This shaft joins a frameless motor's magnet ring to the wave generator of a strain wave reducer and turns at up to 5,000 rpm with 3.1 N m at peak. Distances run backward from the wave generator's rear face. The generator has a 42 mm spigot standing 5.6 mm forward, a 29 mm bore, and six M3 threads on a 35.5 mm circle. The magnet ring, bore 52, lies from −0.5 to 16.5; a 50 × 65 × 7 ball bearing from 21.5 to 28.5, seated against its front side; a brake disc's hub and an encoder ring, both with a D-shaped 49 mm bore (flat 23.7 from the axis), from 31 to 43.5. The reducer's case begins 6 mm forward and a cover stands at 44. It runs dry and clean; 200 are needed a year.

Torque barely loads a shaft this wide: 3.1 N m gives under 1 MPa. True running and low inertia matter more, so it is a hollow shaft turned from C45 tube in two chuckings and then blackened.

The front has a 42 mm socket, 4 mm deep, which centres it on the generator's spigot. Behind it a 5 mm web takes six M3 screws. The 42 mm bore behind the web leaves 0.5 mm round the screw heads.

Outside, the diameters step down toward the rear, so everything slides on from that end. A 56 mm collar stops the magnet ring, which is bonded on 51.96 mm. The bearing's journal is ground to 50.01 mm for a press fit, and the step in front of it is the bearing's shoulder.

The tail is 48.96 mm, with a flat 0.8 mm deep that drives the brake disc and encoder ring. The wall under the flat is still 2.7 mm. The shaft ends at 43.5 mm, clear of the cover.

CAD program (build123d, mm):

```python
"""Medium rotor shaft. z points forward from the seat of the reducer's flange; the wave generator's rear face, from which the brief measures backward, lies on z = -33.5."""

import math
from collections import namedtuple
from build123d import *

CLEAR = {2.5: 2.9, 3: 3.4, 4: 4.5, 5: 5.5, 6: 6.6, 8: 9, 10: 11, 12: 13.5}
HEAD = {2.5: 4.5, 3: 5.5, 4: 7, 5: 8.5, 6: 10, 8: 13, 10: 16}  # ISO 4762
SLIP = 0.04
LEAD_IN = 0.5
K5 = 0.01
Reducer = namedtuple("Reducer", "size ratio rated peak od flange pcd screw body depth out_z bore shaft out_d out_pcd out_n out_screw in_d in_z in_pcd in_screw grams")
Motor = namedtuple("Motor", "od stack overhang gap_d bore torque watts rpm grams")
Drive = namedtuple("Drive", "name gear motor can bearing brake_d brake_pcd brake_torque lead_hole lead_pcd")
MEDIUM = Drive("Medium", Reducer(25, 100, 87, 204, 110, 9, 102, 4, 90, 27.5, 21, 29, 35, 76, 57, 12, 4, 42, -33.5, 35.5, 3, (1250, 380, 130)),
               Motor(85, 13, 5.5, 63, 52, 1.4, 400, 6000, (310, 120)), 94, (50, 65, 7), 82, 74, 1.6, 5.5, 76)
INPUT_SCREWS = 6
BRAKE_L = 14
FLAT = 0.8
WAVE_ROOM = 1.5
READER_GAP = 0.5
PACK_WALL = 7
PACK_CAP_Z = -36.5
CUT = Mode.SUBTRACT


def outline(points, plane=Plane.XY):
    return plane * Face(Wire.make_polygon([(u, v, 0) for u, v in points]))


def profile(*points):
    """Half the section of a round piece, from (diameter, z) points."""
    return outline([(d / 2, z) for d, z in points], Plane.XZ)


def circle(pcd, count, start=0.0):
    return [(pcd / 2 * math.cos(a := math.radians(start + 360 * k / count)), pcd / 2 * math.sin(a)) for k in range(count)]


def on(plane, points):
    return [plane.location * Pos(u, v) for u, v in points]


def block(x0, x1, y0, y1, z0, z1, mode=Mode.ADD):
    with Locations(((x0 + x1) / 2, (y0 + y1) / 2, (z0 + z1) / 2)):
        Box(abs(x1 - x0), abs(y1 - y0), abs(z1 - z0), mode=mode)


def sink(places, *steps, mode=CUT):
    """A stepped round hole or boss that runs down from each place: (diameter, depth) points."""
    tool = Solid.revolve(profile((0, -steps[0][1]), *((d, -z) for d, z in steps), (0, -steps[-1][1])), 360, Axis.Z)
    with Locations(*places):
        add(tool, mode=mode)


def drill(places, d, depth, above=0.0):
    sink(places, (d, -above), (d, depth))


def shaft_flat(d, z0, z1):
    block(d / 2 - FLAT, d, -d, d, z0, z1, CUT)


def level(z, points=((0, 0),)):
    return on(Plane.XY.offset(z), points)


def stack_z(d):
    """Front and rear face of the stator's laminations."""
    front = -(d.gear.depth + 2 if d.gear else PACK_WALL + 1) - d.motor.overhang
    return front, front - d.motor.stack


def bearing_z(d):
    """Front face of the rear bearing."""
    return stack_z(d)[1] - d.motor.overhang - 1.5 if d.gear else PACK_CAP_Z - 0.5


def brake_z(d):
    return bearing_z(d) - d.bearing[2] - WAVE_ROOM


def tail_d(d):
    return d.bearing[0] - 1


def rotor_shaft_profile(d, stock=0.0):
    g, m, journal, end, shoulder = d.gear, d.motor, d.bearing[0] + K5 + stock, brake_z(d) - BRAKE_L + READER_GAP, bearing_z(d)
    nose, collar, hollow, tail = g.in_z + 4, stack_z(d)[0] + 2, g.in_pcd + HEAD[g.in_screw] + 1, tail_d(d) - SLIP
    return ((g.in_d + 1, nose), (m.bore + 4, nose), (m.bore + 4, collar), (m.bore - SLIP, collar), (m.bore - SLIP, shoulder), (journal, shoulder), (journal, brake_z(d) - 1), (tail, brake_z(d) - 1),
            (tail, end + LEAD_IN), (tail - 1, end), (hollow, end), (hollow, g.in_z - 5), (g.bore, g.in_z - 5), (g.bore, g.in_z), (g.in_d, g.in_z), (g.in_d, nose - LEAD_IN))


d = MEDIUM

with BuildPart() as shaft:
    revolve(profile(*rotor_shaft_profile(d)), Axis.Z)
    drill(level(d.gear.in_z, circle(d.gear.in_pcd, INPUT_SCREWS)), CLEAR[d.gear.in_screw], 5)
    shaft_flat(tail_d(d), brake_z(d) - BRAKE_L, brake_z(d) - 1)

result = shaft.part
```
